Needed: 50 legs a year for a trolley that clamps itself to a roof parapet. The leg hangs from a slider and holds two rollers against the parapet's inner face.

All heights are measured down from the slider's steel underside, which is 60 mm wide, with 8 mm rounded edges, and 120 mm long.

- At 190 mm, a steel beam 40 mm wide and 12 mm thick is welded across the leg's lower end.
- At 222 mm, the rollers push with up to 1.2 kN together, square to the parapet.
- At 50 mm, an M12 hand screw passes through the leg in the direction of that push and holds it. The screw must turn freely.
- At 447 mm, a parking pad is pressed square against the parapet too. Its M12 screw runs in a bar that is welded under the beam, and is tightened by hand with a 63 mm star knob.

The trolley stays outdoors in the wet.

The leg is a short cantilever with a screw through its most loaded region. Between screw and rollers the lever is 222 − 50 = 172 mm, so the moment reaches 1.2 kN × 172 mm = 206 N m. The parking pad asks more. A hand gives its knob about 5 N m, with which an M12 screw pushes 5 / (0.2 × 0.012) = 2,100 N. Its lever is 447 − 50 = 397 mm, so the moment is 2.1 kN × 397 mm = 834 N m.

I take 50 × 50 × 3 mm square tube in S235. It fits within the slider's 60 mm width. Its sides reach 3 mm over the rounded edges, which leaves a gap of about 0.6 mm for the weld to fill. The screw's holes lie in the two walls that bending loads most. With them taken out, the section modulus is about 5,900 mm³, and the stress is 206,000 / 5,900 = 35 MPa from the rollers and 834,000 / 5,900 = 141 MPa from the parking pad, which is 60% of the 235 MPa yield.

The tube is sawn to 190 mm and cross-drilled 14.5 mm, 50 mm from its top. The wide hole lets the M12 screw turn even when welding has pulled the leg slightly out of line. Rain gets in round the screw and must run out below. The beam is 4 mm narrower than the tube's 44 mm bore, which leaves a 2 mm slit along each of its edges. The beam is welded all round, except for the middle 10 mm of each slit, which stays open as a drain. Powder coat follows after welding.

The part in FreeCAD (millimetres):

```python
"""Inner leg."""

import FreeCAD as App
import Part
from FreeCAD import Vector

CLEAR = {3: 3.4, 4: 4.5, 5: 5.5, 6: 6.6, 8: 9, 10: 11, 12: 14.5}  # ISO 273 clearance holes
TUBE, TUBE_WALL, TUBE_R = 50, 3, 6  # S235 square tube
INNER_LEG_L = 190
SLIDER = 60
SCREW_D = 12
SCREW_DROP = 55
ROOFWARD = Vector(0, 1, 0)


def rounded_bar(w, h, length, r):
    bar = Part.makeBox(w, h, length, Vector(-w / 2, -h / 2, -length))
    corners = [e for e in bar.Edges if e.BoundBox.ZLength > length / 2]
    return bar.makeFillet(r, corners)


LEG_SCREW_AT = (SLIDER - TUBE) / 2 - SCREW_DROP

leg = rounded_bar(TUBE, TUBE, INNER_LEG_L, TUBE_R)
bore = TUBE - 2 * TUBE_WALL
leg = leg.cut(rounded_bar(bore, bore, INNER_LEG_L, TUBE_R - TUBE_WALL))
leg = leg.cut(Part.makeCylinder(CLEAR[SCREW_D] / 2, 2 * TUBE, Vector(0, -TUBE, LEG_SCREW_AT), ROOFWARD))

result = leg
Part.show(result)
```
